Design the stiff inner part of a robot hand's palm cover. Datum: wrist axis at the collar's underside; x toward the thumb, y toward the back, z to the fingertips.

- Outside: a bonded soft skin, 1.1 mm thick. The finished palm is 85 mm wide at the knuckles, its face at y −26 near the wrist and −17 at z 109. The back shell meets it at y −1.
- Frame front at y −2.5, with M2 screws from behind at (x, z) (−37.2, 63.5), (36.8, 49.5), (20.6, 93.6), (−18.8, 23.5). Its ears round the first two reach x −39.4 and 39, from y −2.5 to 0.5.
- Frame foot: 44 mm wide, front at y −7, z 13 to 18; the harness passes in front of it, from a socket 13.9 mm wide that reaches y −10.6.
- Firm rests: (0.8, 65.5) at y −2.5; (−7, 84.6) at y −14; (22.3, 86.4) at y −19.9.
- Thumb opening: z 53.3 to 76.6, from x 14.3 outward, widening up to about z 80 at the side.
- Finger bases, 13 mm wide with their fronts at y −7.8, stand above z 101 at x ±31 and above z 104 at x ±10.5; they need a dust barrier.
- Motor leads in front of the frame reach y −19.1 at x −29 to 1, z 19 to 49; above z 66 others reach y −21.

It takes 30 N on the palm's middle. Indoor use; 400 a year.

The cover must carry 30 N over a palm full of drives, so a plain shell is not enough. I mould it in PC-ABS: the ribs, posts and bosses then come with the wall, and 400 a year repay one tool.

The wall is 1.4 mm. One long rib and three cross ribs, 1.1 mm at their free edges, bring the lower palm's load to the nearest of three cross-shaped posts, which end on the given rests. The floor also bears on the frame's foot.

Ribs this close to the wall's thickness can leave sink marks, but the soft skin hides them. Their roots have a 0.7 mm radius, half the wall. Cores draw at 0.5° a side and the outer flanks at 3°.

The four screw points get 5.8 mm bosses bored for 3 × 4 mm brass inserts, since M2 threads cut in plastic would wear with each opening. The bores are 2.7 mm, since at 3.0 mm, the inserts' own diameter, nothing would grip them; if the inserts' maker asks for another size, the tool gets that one. All four bosses are cored down to the wall. Solid below 5 mm deep bores, the two at the sides would put about 5.8 mm of plastic beside a 1.4 mm wall, which would sink and form voids. Below the inserts their cores are flattened where they would thin the wall.

A thin wall at z 101.3 is the dust barrier below the fingers. It runs on to y −2.8, 0.3 mm short of the frame. If it ended at y −8.6 all along, clear of every finger base, it would be 6.1 mm short, and the gaps of 7 to 8 mm between the bases would stay open. Only in front of the outer two bases (x 23.8 to 37.8 on each side), which reach down to its height, does it end there, 0.8 mm short of them.

The part in FreeCAD (millimetres):

```python
"""Palm carrier."""

import math
import FreeCAD as App
import Part
from FreeCAD import Vector

COLLAR_H = 13
PALM_ROWS = [(11, 32.6, -25.9, 22.5, 12), (21, 35.4, -26.1, 21.9, 12), (31, 37.9, -25.9, 21.3, 12), (42, 39.8, -25.5, 20.6, 11.6),
             (53, 41.1, -25.2, 20, 11.2), (64, 41.9, -25, 19.6, 10.8), (76, 42.3, -25, 19.1, 10.4), (87, 42.3, -24.4, 18.3, 10),
             (98, 42.3, -21.8, 17.1, 10), (109, 42.3, -16.6, 15.4, 9.6)]
PARTING_Y, SEAM, SIDE_DRAFT, MOULD_DRAFT, CROWN = -1, 0.3, 3, 0.7, 1
PALM_Z, HEEL_R = COLLAR_H + SEAM, 3.5
CORE_DRAFT = 0.5
SKIN = 1.1
CARRIER_WALL = 1.4
PALM_RIM = [(44, 105.2), (41, 104.6), (38.6, 102.3), (20.2, 103), (17.6, 106.8), (3, 107.3), (0, 104.2)]  # x, z of one half
NOTCH = [(14.3, 53.3), (38.6, 53.3), (41, 54), (47, 54), (47, 83.5), (37.4, 77.8), (32.4, 76.6), (14.3, 76.6)]
NOTCH_R = 2
NOTCH_LIP = (-24, 35)
SHELF_Z, SHELF_Y = 101.3, -2.8  # dust wall below the fingers, up to the frame
SHELF_NOTCH = [(23.8, -8.6), (37.8, -8.6), (37.9, 0), (23.7, 0)]  # x, y of its notch for an outer finger base, with draft
POST_W, FRAME_POST, GUIDE_POST, DECK_POST_Z = 4.6, (0.8, 65.5), (-7, 84.6), 86.4
PALM_RIB_T, LONG_RIB_X, LONG_RIB_Y, CROSS_RIB_Z, CROSS_RIB_Y = 1.1, 1.8, -14.5, (33, 45.5, 58), -19.6
RIB_ROOT_R = CARRIER_WALL / 2  # where ribs, posts, bosses and the dust wall meet the carrier's wall
SIDE_SCREWS, TOP_SCREW, RIB_SCREW = [(-37.2, 63.5), (36.8, 49.5)], (20.6, 93.6), (-18.8, 23.5)  # each where a driver passes the drives
PALM_SCREWS = [*SIDE_SCREWS, TOP_SCREW, RIB_SCREW]
PALM_BOSS_D, INSERT_BORE_D, INSERT_L = 5.8, 2.7, 4  # the inserts are 3 across, and grip by the difference
FRAME_FRONT = -2.5
FRAME_BACK = 0.5
FOOT_HALF = 22
FOOT_FRONT = -7
GUIDE_HALF = 4.4
SWING_X = 22.3
SWING_Y = -15.3
SWING_ROD_Y = 5.7
DECK_R = 4.6
FORWARD = Vector(0, -1, 0)


def tan(degrees):
    return math.tan(math.radians(degrees))


def mirrored(half):
    """A whole outline from its +x half."""
    return [*half, *[(-x, y) for x, y in reversed(half) if x]]


def outline(points, radii=None):
    """A flat face from its corners, each rounded by its radius if given."""
    if not radii:
        return Part.Face(Part.makePolygon([*points, points[0]]))
    corners = []
    for i, (p, r) in enumerate(zip(points, radii)):
        if not r:
            corners.append([p])
            continue
        u = (points[i - 1] - p).normalize()
        v = (points[(i + 1) % len(points)] - p).normalize()
        half = u.getAngle(v) / 2
        reach = r / math.tan(half)
        middle = p + (u + v).normalize() * (r / math.sin(half) - r)
        corners.append([p + u * reach, middle, p + v * reach])
    edges = []
    for i, corner in enumerate(corners):
        if len(corner) == 3:
            edges.append(Part.Arc(*corner).toShape())
        edges.append(Part.LineSegment(corner[-1], corners[(i + 1) % len(corners)][0]).toShape())
    return Part.Face(Part.Wire(edges))


def palm_section(row, wall):
    """A section through the palm, a wall further in."""
    z, half, front, _, corner = row
    r = corner - wall
    face_y = front + wall
    edge_y, rim_y = face_y + CROWN, PARTING_Y + wall
    slope, draft = tan(SIDE_DRAFT), math.radians(SIDE_DRAFT)
    x_at = lambda y: half - wall + slope * (y - PARTING_Y)

    # the corner's arc touches the drafted side and the crown's arc
    crown_r = (x_at(edge_y) ** 2 + CROWN ** 2) / (2 * CROWN)
    crown_y = face_y + crown_r
    inner_r = crown_r - r
    a = x_at(crown_y) - r / math.cos(draft)
    w = (-a * slope - math.sqrt((1 + slope ** 2) * inner_r ** 2 - a ** 2)) / (1 + slope ** 2)
    centre = Vector(a + slope * w, crown_y + w, z)
    to_side = Vector(math.cos(draft), -math.sin(draft), 0)
    to_crown = Vector(centre.x, w, 0).normalize()
    side = centre + to_side * r
    middle = centre + (to_side + to_crown).normalize() * r
    crown = centre + to_crown * r
    rim = Vector(x_at(rim_y), rim_y, z)

    flip = lambda p: Vector(-p.x, p.y, p.z)
    return Part.Wire([
        Part.LineSegment(side, rim).toShape(),
        Part.LineSegment(rim, flip(rim)).toShape(),
        Part.LineSegment(flip(rim), flip(side)).toShape(),
        Part.Arc(flip(side), flip(middle), flip(crown)).toShape(),
        Part.Arc(flip(crown), Vector(0, face_y, z), crown).toShape(),
        Part.Arc(crown, middle, side).toShape(),
    ])


def palm_body(wall):
    """The solid inside the palm cover's face, a wall further in; it runs past the parting."""
    body = Part.makeLoft([palm_section(row, wall) for row in PALM_ROWS], True, False, False, 8)
    above = Part.makeBox(100, 60, 110, Vector(-50, -40, 0))
    above.rotate(Vector(0, 0, 0), Vector(1, 0, 0), -MOULD_DRAFT)
    above.translate(Vector(0, PARTING_Y, PALM_Z + wall))
    body = body.common(above).Solids[0]
    bottom = min(body.Faces, key=lambda f: f.CenterOfMass.z)
    edges = sorted(bottom.Edges, key=lambda e: e.CenterOfMass.y)[:-1]  # all but the one at the rim
    return body.makeFillet(HEEL_R - wall, edges)


def palm_openings():
    """What is cut from the palm cover along its pull: all above the rim, and the thumb's notch."""
    rim = mirrored([(44, 120), *PALM_RIM])
    radii = [0 if abs(x) > 43 else 2.2 if x else 1 for x, z in rim]
    rise = 25 * tan(MOULD_DRAFT)
    above = outline([Vector(x, 8, z + rise) for x, z in rim], radii).extrude(Vector(0, -38, -38 * tan(MOULD_DRAFT)))

    floor = outline([Vector(x, 8, z) for x, z in NOTCH], [NOTCH_R] * len(NOTCH)).OuterWire
    walls = [floor.makeOffset2D((depth - 32) * tan(MOULD_DRAFT)).translated(Vector(0, -depth, 0)) for depth in (0, 36)]
    lip = [floor.makeOffset2D(rise * tan(NOTCH_LIP[1])).translated(Vector(0, NOTCH_LIP[0] - 8 - rise, 0)) for rise in (-0.5, 3)]
    notch = Part.makeLoft(walls, True, True).fuse(Part.makeLoft(lip, True, True))
    return above, notch


def foot_opening():
    """The gap in the palm cover's floor for the harness and for the frame's foot, on whose front the floor bears."""
    half = [(FOOT_HALF + 1.3, 6), (FOOT_HALF + 0.5, FOOT_FRONT), (8, FOOT_FRONT), (7.6, -12)]
    return outline([Vector(x, y, PALM_Z - 1) for x, y in mirrored(half)]).extrude(Vector(0, 0, 4.4))


def palm_ribs():
    """Ribs, dust wall, screw bosses and posts of the palm carrier, each running into its wall."""
    depth, spread = 26, 26 * tan(CORE_DRAFT)

    def fin(y, at, thickness):
        return [(y - drop, at + side * (thickness / 2 + drop * tan(CORE_DRAFT))) for side, drop in ((-1, 0), (1, 0), (1, depth), (-1, depth))]

    def cross(x, y, z, arm, half):
        points = [Vector(x + c * u - s * v, y, z + s * u + c * v)
                  for c, s in ((1, 0), (0, 1), (-1, 0), (0, -1))
                  for u, v in ((arm, -half), (arm, half), (half, half))]
        return Part.makePolygon([*points, points[0]])

    shelf = outline([Vector(-45, y, z) for y, z in fin(SHELF_Y, SHELF_Z, PALM_RIB_T)]).extrude(Vector(90, 0, 0))
    cuts = []
    for side in (1, -1):
        cuts.append(outline([Vector(side * x, y, SHELF_Z - 2) for x, y in SHELF_NOTCH]).extrude(Vector(0, 0, 4)))
    parts = [outline([Vector(x, y, 0) for y, x in fin(LONG_RIB_Y, LONG_RIB_X, PALM_RIB_T)]).extrude(Vector(0, 0, FRAME_POST[1]))]
    for rib_z in CROSS_RIB_Z:
        parts.append(outline([Vector(LONG_RIB_X, y, z) for y, z in fin(CROSS_RIB_Y, rib_z, PALM_RIB_T)]).extrude(Vector(-45, 0, 0)))
    for (x, z), y in ((FRAME_POST, FRAME_FRONT), (GUIDE_POST, SWING_Y + SWING_ROD_Y - GUIDE_HALF), ((SWING_X, DECK_POST_Z), SWING_Y - DECK_R)):
        ends = [cross(x, y - drop, z, POST_W / 2 + more, PALM_RIB_T / 2 + more) for drop, more in ((0, 0), (depth, spread))]
        parts.append(Part.makeLoft(ends, True, True))
    for x, z in PALM_SCREWS:
        top = Vector(x, FRAME_FRONT, z)
        parts.append(Part.makeCone(PALM_BOSS_D / 2, PALM_BOSS_D / 2 + spread, depth, top, FORWARD))
        if (x, z) not in SIDE_SCREWS:
            cuts.append(Part.makeCone(INSERT_BORE_D / 2, INSERT_BORE_D / 2 - spread, depth, top, FORWARD))
    return shelf.multiFuse(parts).cut(cuts).removeSplitter()


def side_core(body, x, z):
    """The room below a side screw's insert, down to the wall and flattened where it would thin it."""
    r, depth = INSERT_BORE_D / 2 - 0.1, 20
    return body.common(Part.makeCone(r, r - depth * tan(CORE_DRAFT), depth, Vector(x, FRAME_FRONT - INSERT_L, z), FORWARD))


def palm_room():
    """The room inside the palm carrier."""
    body = palm_body(SKIN + CARRIER_WALL)
    ribs = palm_ribs()
    room = body.cut(ribs)

    # the rib roots are the edges that lie both on the wall and on the ribs
    skins = [Part.Compound(body.Faces), Part.Compound(ribs.Faces)]

    def is_root(edge):
        middle = Part.Vertex(edge.valueAt((edge.FirstParameter + edge.LastParameter) / 2))
        return all(middle.distToShape(skin)[0] < 0.01 for skin in skins)

    room = room.makeFillet(RIB_ROOT_R, [e for e in room.Edges if is_root(e)])

    extras = []
    for x, z in SIDE_SCREWS:
        extras.append(Part.makeCylinder(INSERT_BORE_D / 2, PARTING_Y - FRAME_FRONT + INSERT_L + 2, Vector(x, PARTING_Y + 1, z), FORWARD))
        extras.append(side_core(body, x, z))
        # reliefs for the frame's ears
        height = PALM_BOSS_D + 1
        extras.append(Part.makeBox(12, FRAME_BACK - FRAME_FRONT, height, Vector(x - 6, FRAME_FRONT, z - height / 2)))
    return room.multiFuse(extras).removeSplitter()


def palm_carrier_form():
    front = Part.makeBox(100, 40, 120, Vector(-50, PARTING_Y - 40, 0))
    form = palm_body(SKIN).common(front)
    for opening in palm_openings():
        form = form.cut(opening)
    return form


carrier = palm_carrier_form()
carrier = carrier.cut(palm_room())
carrier = carrier.cut(foot_opening())

result = carrier
Part.show(result)
```
